Inside a rover's welded sheet body, an upright wall on each side holds the inner bearings of two axles. Lengths count from the body's middle and heights from the ground: the floor's top is at 98 mm and its underside at 95, and the end walls lie from 225 to 228 at both ends. The bearing housings, 57 mm across with a 36 mm pilot and three M4 screws on a 50 mm circle, sit at ±183, height 127. Each bearing presses with up to 510 N. Two gearmotors cross the wall at ±102.2, also 127 high; their round seats are 42 mm across, must be lowered in from above, and slide 3 mm either way along the wall. Twenty walls a year are needed, all to be placed for welding without a jig.

The wall must place two bearings and let two motors drop past it. I cut it flat from 3 mm 5052, which welds to the body, and make it the same for both sides.

It rises to 159 mm, 3.5 mm above the bearing housings. The top nut of each bearing sets this height: its centre, at 152 mm, lies 7 mm from the edge, and a pressed-in M4 nut needs 6.9 mm, or the edge bulges and the nut loses grip. A top at 158 mm would clear the housings too, but leave the nut 0.9 mm short. The bearing holes are 36.2 mm for the 36 mm pilots, with holes for pressed-in M4 nuts round them.

Each motor gets a notch open at the top and 52 mm wide: 42 mm of seat, 6 mm of travel and 2 mm clear on each side. Its floor lies at 104 mm, so 6 mm of wall remains below and joins the two ends in one piece.

Three tabs, 30 mm long, drop through the floor, and one 16 mm tab passes through each end wall. They set the wall's place and are welded from outside. The rear tab stands 1.4 mm proud to feed its weld.

The part in CadQuery (millimetres):

```python
"""Inner wall. Carries the inner bearings; tabs locate it in floor and end walls.

Drawn lying flat: x runs forward from the body's middle, y is the height above the ground, and z the thickness.
"""

import math
import cadquery as cq

TYRE_D = 254
WHEELBASE = 366
AXLE_Y = WHEELBASE / 2
AXLE_Z = TYRE_D / 2
SIDES = (1, -1)
PLATE = 3
TUB_Y = 228
TUB_Z = 95
END_IN = TUB_Y - PLATE
FLOOR = TUB_Z + PLATE
INNER_TOP = 159  # 7 mm above the centres of the top M4 nuts, which need 6.9 to the edge
END_TAB = 16
FLOOR_TAB, FLOOR_TABS = 30, (-160, 0, 160)
WELD_PROUD = 1.4
PANEL_PLAY = 0.2
PILOT_D = 36
HOUSING_PCD, HOUSING_SCREWS = 50, 3
CENTRES = 80.8
MOTOR_Y = AXLE_Y - CENTRES
NOTCH_D, TENSION = 46, 3  # the mount slides TENSION each way
CLINCH = {3: (4.2, 6.3, 1.5), 4: (5.4, 7.9, 2), 5: (6.4, 8.7, 2), 6: (8.7, 11, 4)}  # shank, body, height


def around(centre, offsets):
    return [(centre[0] + x, centre[1] + y) for x, y in offsets]


def ring(pcd, count, start=0):
    return [(pcd / 2 * math.cos(a), pcd / 2 * math.sin(a)) for a in (math.radians(start + 360 * k / count) for k in range(count))]


WALL_HOLES = [p for end in SIDES for p in around((end * AXLE_Y, AXLE_Z), ring(HOUSING_PCD, HOUSING_SCREWS, 90))]

wall = cq.Workplane("XY").center(0, (FLOOR + INNER_TOP) / 2).rect(2 * END_IN, INNER_TOP - FLOOR).extrude(PLATE)
end_tabs = cq.Workplane("XY").center(0, AXLE_Z).rect(2 * TUB_Y, END_TAB).extrude(PLATE)
weld = (
    cq.Workplane("XY")
    .center(-TUB_Y, AXLE_Z)
    .rect(2 * WELD_PROUD, END_TAB)
    .extrude(PLATE)
    .edges("|Z")
    .fillet(1)
)
floor_tabs = (
    cq.Workplane("XY")
    .pushPoints([(y, FLOOR) for y in FLOOR_TABS])
    .rect(FLOOR_TAB, 2 * PLATE)
    .extrude(PLATE)
)
pilots = (
    cq.Workplane("XY")
    .pushPoints([(AXLE_Y, AXLE_Z), (-AXLE_Y, AXLE_Z)])
    .circle((PILOT_D + PANEL_PLAY) / 2)
    .extrude(PLATE)
)
screws = cq.Workplane("XY").pushPoints(WALL_HOLES).circle(CLINCH[4][0] / 2).extrude(PLATE)
notches = (  # the gearmotor drops in from above
    cq.Workplane("XY")
    .pushPoints([(end * MOTOR_Y, AXLE_Z + NOTCH_D / 2) for end in SIDES])
    .rect(NOTCH_D + 2 * TENSION, 2 * NOTCH_D)
    .extrude(PLATE)
    .edges("|Z")
    .fillet(NOTCH_D / 2)
)

result = wall.union(end_tabs).union(weld).union(floor_tabs).cut(pilots).cut(screws).cut(notches)
```
